Behind a robot's suction cups sits an aluminium block, 248 wide and 200 high, with open air channels in its back that must be closed airtight at 0.6 bar of vacuum. From the block's middle, five upright channels 12 wide lie at y 0, ±50 and ±100, from z −81 to 81; a cross channel lies at z −75. The closing piece also joins the block to its drive. An angle bracket 10 thick bolts on at y ±25, z −55 and −33, and a cable-chain bracket at y −115 and −73, z −51. Two G1/8 hose fittings enter the cross channel at y −102 and −86. A 30 kg carton can hang 312 ahead of the bracket's face. One per robot, 20 robots a year.

The carton is pulled and lifted through this piece, so it is a plate rather than a thin cover: 8 mm 6061-T6 with the block's outline, laser cut, drilled and tapped.

The carton's 92 N m tips the block about the lower edge, which loads each upper bracket screw with about 470 N. The 8 mm takes M5 threads for both brackets directly, and the 5.5 long fittings. All six M5 holes miss the channels, so they don't leak.

Nine countersunk M4 screws hold the lid, at y −117, −25 and 117 and at z 0 and ±93. Each lies over solid land, so none pierces a channel, and their flush heads leave the back flat for the angle. A film of sealant closes the joint, and the vacuum itself pulls the lid on.

The model, in FreeCAD:

```python
"""Manifold lid. The block's middle lies at y 0, z -13 here, and the face that meets the block at x -267."""

import FreeCAD as App
import Part
from FreeCAD import Vector

X = Vector(1, 0, 0)


def grid(firsts, seconds):
    return [(a, b) for a in firsts for b in seconds]


def both(size, middle=0):
    return middle - size, middle + size


G18 = 9.73
CLEAR = {3: 3.4, 4: 4.5, 5: 5.5, 6: 6.6, 8: 9, 10: 11, 12: 13.5, 16: 17.5}
CUP_MIDDLE = -13
MANIFOLD_X, MANIFOLD_Y, MANIFOLD_H, MANIFOLD_LID = (-283, -267), 124, 100, 8
MANIFOLD_SCREWS = grid((-117, -25, 117), (-106, -13, 80))
CHAIN_MIDDLE = -94  # y midway between the chain bracket's screws, and between the hose fittings
MANIFOLD_PORTS, CARRIAGE_SCREWS = grid(both(8, CHAIN_MIDDLE), [-88]), grid(both(25), (-68, -46))
CHAIN_TOP_SCREWS = grid(both(21, CHAIN_MIDDLE), [-64])


def drill(way, at, points, d, depth):
    return [Part.makeCylinder(d / 2, depth, Vector(at, y, z), way) for y, z in points]


def countersink(way, at, points, size, depth):
    heads = [Part.makeCone(1.12 * size, size / 2, 0.62 * size, Vector(at, y, z), way) for y, z in points]
    return drill(way, at, points, CLEAR[size], depth) + heads


back = MANIFOLD_X[1]
lid = Part.makeBox(MANIFOLD_LID, 2 * MANIFOLD_Y, 2 * MANIFOLD_H,
                   Vector(back, -MANIFOLD_Y, CUP_MIDDLE - MANIFOLD_H))
lid = lid.makeFillet(4, [e for e in lid.Edges if abs(e.Length - MANIFOLD_LID) < 1e-6])

holes = countersink(-X, back + MANIFOLD_LID, MANIFOLD_SCREWS, 4, MANIFOLD_LID)
holes += drill(X, back, CARRIAGE_SCREWS + CHAIN_TOP_SCREWS, 5, MANIFOLD_LID)
holes += drill(X, back, MANIFOLD_PORTS, G18, MANIFOLD_LID)
for hole in holes:
    lid = lid.cut(hole)

result = lid.removeSplitter()
Part.show(result)
```
